- This shaft carries the pedal of a foot-operated hydraulic pump and turns the rocker that drives the plunger. It swings through 74°.
- Positions are measured from the middle of its length, the same on both sides.
- Rocker: 36.5 mm wide, in the middle, 18 mm bore, with a keyway for a 6 x 6 mm key.
- Bushes: 18 mm bore, from 18.5 to 30.5 mm. They go in last, over the shaft's ends. Before that, the shaft with its key fitted passes through their 24 mm seats.
- Pedal arms: 6 mm plates from 54 to 60 mm, with 13.2 mm square holes. One pair of the square's sides is at right angles to the direction in which the key points. The arms must not work loose.
- Torque: 225 bar on a 17 mm plunger is 5.1 kN; at a 24 mm crank, 123 Nm. With the foot to one side, one arm may deliver all of it.
- Quantity: 1,000 a year. Dusty workshop.

One square end may have to pass the whole 123 Nm. On 13 mm that is 123,000 / (0.208 x 13³) = about 270 MPa in shear. S355 would yield at roughly 205 MPa, so the shaft is 42CrMo4, bought tempered. It is turned, milled and ground.

- **Plain round, 17.94 mm:** the bushes slide on from the ends, so no collar can stand above the diameter. They keep 0.06 mm of play.
- **Keyway, 36 mm long:** 123 Nm at 9 mm radius is 13.7 kN. The 6 mm key sits 3.5 mm deep and stands 2.5 mm out into the rocker. On 30 mm of straight side, that lesser height gives about 180 MPa. The fitted key's corners reach 11.9 mm from the axis and clear the 24 mm seats.
- **Squares:** milled out of the round, which leaves shoulders for the arms to seat against.
- **Ends:** 119 mm apart, 0.5 mm short of each arm's outer face. A washer under an M6 screw therefore clamps the arm and not the shaft.

CAD program (CadQuery, mm):

```python
"""Pump shaft."""

import cadquery as cq

SIDES = (-1, 1)
SHAFT_D = 18
SHAFT_PLAY = 0.06
SQUARE = 13
KEY = (6, 36)
PEDAL_Y = 54
PEDAL_T = 6

COARSE = {4: 0.7, 5: 0.8, 6: 1, 8: 1.25, 12: 1.75}


def tapped(m, z, depth):
    """A blind thread from z, drilled three pitches deeper; a negative depth goes down."""
    drilled = depth + (3 if depth > 0 else -3) * COARSE[m]
    start = cq.Workplane("XY", origin=(0, 0, z))
    thread = start.circle(m / 2).extrude(depth)
    drill = start.circle(round(m - COARSE[m], 1) / 2).extrude(drilled)
    return thread.union(drill)


end = PEDAL_Y + PEDAL_T - 0.5
squares = cq.Workplane("XY").box(SQUARE, SQUARE, 2 * end).edges("|Z").fillet(1.5)
shaft = (
    cq.Workplane("XY")
    .circle((SHAFT_D - SHAFT_PLAY) / 2)
    .extrude(PEDAL_Y, both=True)
    .union(squares)
)

# DIN 6885 keyway
keyway = (
    cq.Workplane("YZ")
    .workplane(offset=SHAFT_D / 2 - 3.5)
    .slot2D(KEY[1], KEY[0], 90)
    .extrude(KEY[0])
)
shaft = shaft.cut(keyway)

for s in SIDES:
    shaft = shaft.cut(tapped(6, s * end, -s * 16))

result = shaft
```
